A 105 g battery of shrink-sleeved cells, 34.6 mm wide and 29.2 mm long from front to back, is pushed up into a robot's torso between two metal plates 34 mm apart, and this piece must keep it off the hardware on the rear plate. From the middle between the hip axes, as (across, height), that plate carries nuts 6.3 mm across and 1.5 mm high at (±9, −5.7), thread collars 3 mm across and 0.8 mm high at (±14.7, 8.4), and a 10 mm wide lead slot, open below and ending at 5.5; it begins at −10.5. Hip servos stand at ±17.5 and should be kept upright during assembly, the shoulder servos' mounts dip to a height of 32 above this piece as they are fitted, soft pads in front of the battery need 2 to 3 mm, and the yearly number is 20,000.

Nuts and collars would cut the cells' sleeve, so the plate gets a smooth, insulating liner. ABS, injection moulded, forms its blind pockets and ramp in one shot.

It is 2.2 mm thick. That puts the cells 0.7 mm clear of the nuts and leaves 34 − 29.2 − 2.2 = 2.6 mm for the pads.

- The nuts sit in 6.6 mm openings that run into the lead slot. A separate hole would leave a wall of only 0.7 mm.
- The collars sit in blind pockets 1 mm deep, with 1.2 mm of plastic over them.
- The lower edge is bevelled, 1.6 mm deep over 1.3 mm of height, so the battery does not catch as it enters.
- At 34.8 mm wide, its sides stand 0.1 mm from the hip servos and set them upright.
- Its top, at 31.5, stays 0.5 mm below the path of the shoulder servos' mounts.

The back is flat, for adhesive tape. All openings run straight through or into the back, so the mould needs no slides.

CAD program (CadQuery, mm):

```python
"""Battery guide. Lines the rear frame, seen from behind: it keeps collars, screws and nuts from the cells, its ramp leads the pack in,
and its sides set the hip roll servos upright."""

import math
import cadquery as cq

HIP_X = 27.5  # hip roll axis from the middle
T = 1  # thickness of the rear plate
SCREW_D = 2
COLLAR_H = 0.8  # drawn and tapped M2 collars, as high as the metal gives: 4.5 turns, stronger than the screw
CLINCH_D = 6.3
SERVO_W = 20
PLAIN_HALF = 17  # half the distance between the plates; z = 0 lies midway, and z points to the rear plate
CASE_SIDE = SERVO_W / 2
FRAME_IN = PLAIN_HALF
FRAME_LOW = -10.5
TAB_SCREWS = [(-14.7, 8.4), (14.7, 8.4)]
THUMB_SCREWS = [(-9, -5.7), (9, -5.7)]
LEAD_SLOT_W, LEAD_SLOT_TOP = 10, 5.5  # for the battery's lead
GUIDE_T, GUIDE_TOP = 2.2, 31.5  # a plastic liner on the rear frame
GUIDE_HALF, GUIDE_FACE = HIP_X - CASE_SIDE - 0.1, FRAME_IN - GUIDE_T


def post(at, d, z0, z1, draft=0.5):
    """A round boss or core pin, d across at z1 and wider toward z0."""
    grow = abs(z1 - z0) * math.tan(math.radians(draft))
    return cq.Solid.makeCone(d / 2 + grow, d / 2, abs(z1 - z0), cq.Vector(*at, z0), cq.Vector(0, 0, z1 - z0))


def across(profile, half=60):
    """A side view, given as (y, z), drawn out along x."""
    return cq.Workplane("YZ").polyline(profile).close().extrude(half, both=True)


def lead_slot():
    """Open below, so that the battery's lead rises in it as the pack goes in."""
    return (
        cq.Workplane("XY", origin=(0, FRAME_LOW, GUIDE_FACE))
        .slot2D(2 * (LEAD_SLOT_TOP - FRAME_LOW), LEAD_SLOT_W, 90)
        .extrude(GUIDE_T)
    )


def guide_pockets():
    """Blind pockets that sit over the collars of the back cover's screws."""
    return [post(at, SCREW_D + T + 0.4, FRAME_IN, FRAME_IN - COLLAR_H - 0.2) for at in TAB_SCREWS]


thumb_x, thumb_y = THUMB_SCREWS[1]
thumb_slot = (
    cq.Workplane("XY", origin=(0, thumb_y, GUIDE_FACE))
    .slot2D(2 * thumb_x + CLINCH_D + 0.3, CLINCH_D + 0.3)
    .extrude(GUIDE_T)
)

guide = (
    cq.Workplane("XY", origin=(0, (FRAME_LOW + GUIDE_TOP) / 2, GUIDE_FACE))
    .rect(2 * GUIDE_HALF, GUIDE_TOP - FRAME_LOW)
    .extrude(GUIDE_T)
    .edges("|Z")
    .fillet(1)
    .cut(lead_slot())
    .cut(thumb_slot)
    .cut(across([(FRAME_LOW, FRAME_IN - 0.6), (FRAME_LOW, GUIDE_FACE), (FRAME_LOW + 1.3, GUIDE_FACE)]))
)
for pocket in guide_pockets():
    guide = guide.cut(cq.Workplane(obj=pocket))

result = guide
```
